Between the lower forearm and a hard plastic cuff, an elbow brace needs a soft lining.

- The cuff and its hook tape leave a round space of 39 mm radius.
- The cuff's wings narrow to 60 mm along the arm at their tips.
- A 40 mm strap runs round the far side of the arm, outside the lining.
- The forearm's girth is 210 to 290 mm, and the strap must be able to close on all of it.
- A 6 mm piping cord is sewn along both long edges.
- With the elbow driven against its stop, the cuff presses on the arm with about 230 N.
- It is worn all day against skin, holds on the hook tape and comes off for washing.
- 1,000 a year.

The lining has to spread 230 N and keep hard edges off the skin. Foam 5 mm thick is faced with knit on the skin side and loop fabric on the other, which grips the hook tape.

It is 69 mm wide, more than the 60 mm wing tips and the 40 mm strap, so at the wing tips the piping rather than the plastic forms the edge that the skin meets.

In the cuff it wraps 300° at 39 mm outside radius. Its inner face is then 34 × 5.24 = 178 mm long. On a 210 mm arm that leaves a 32 mm gap, so the ends do not meet before the strap is tight. On larger arms the gap widens and the strap bridges it.

The pad is cut flat on a steel-rule die and takes its curve in the cuff, so it needs no forming tool.

The model, in CadQuery:

```python
"""Wrist pad."""

import math

import cadquery as cq

WRIST_R = 39
PAD_T, PAD_WRAP = 5, 300
WRIST_PAD = 69


def polar(radius, angle):
    return (
        radius * math.cos(math.radians(angle)),
        radius * math.sin(math.radians(angle)),
    )


def band(r0, r1, a0, a1):
    """Part of a ring, between two radii and two angles."""
    middle = (a0 + a1) / 2
    return (
        cq.Workplane("XY")
        .moveTo(*polar(r0, a0))
        .lineTo(*polar(r1, a0))
        .threePointArc(polar(r1, middle), polar(r1, a1))
        .lineTo(*polar(r0, a1))
        .threePointArc(polar(r0, middle), polar(r0, a0))
        .close()
    )


r = WRIST_R
width = WRIST_PAD

result = band(r - PAD_T, r, -PAD_WRAP / 2, PAD_WRAP / 2).extrude(width / 2, both=True)
```
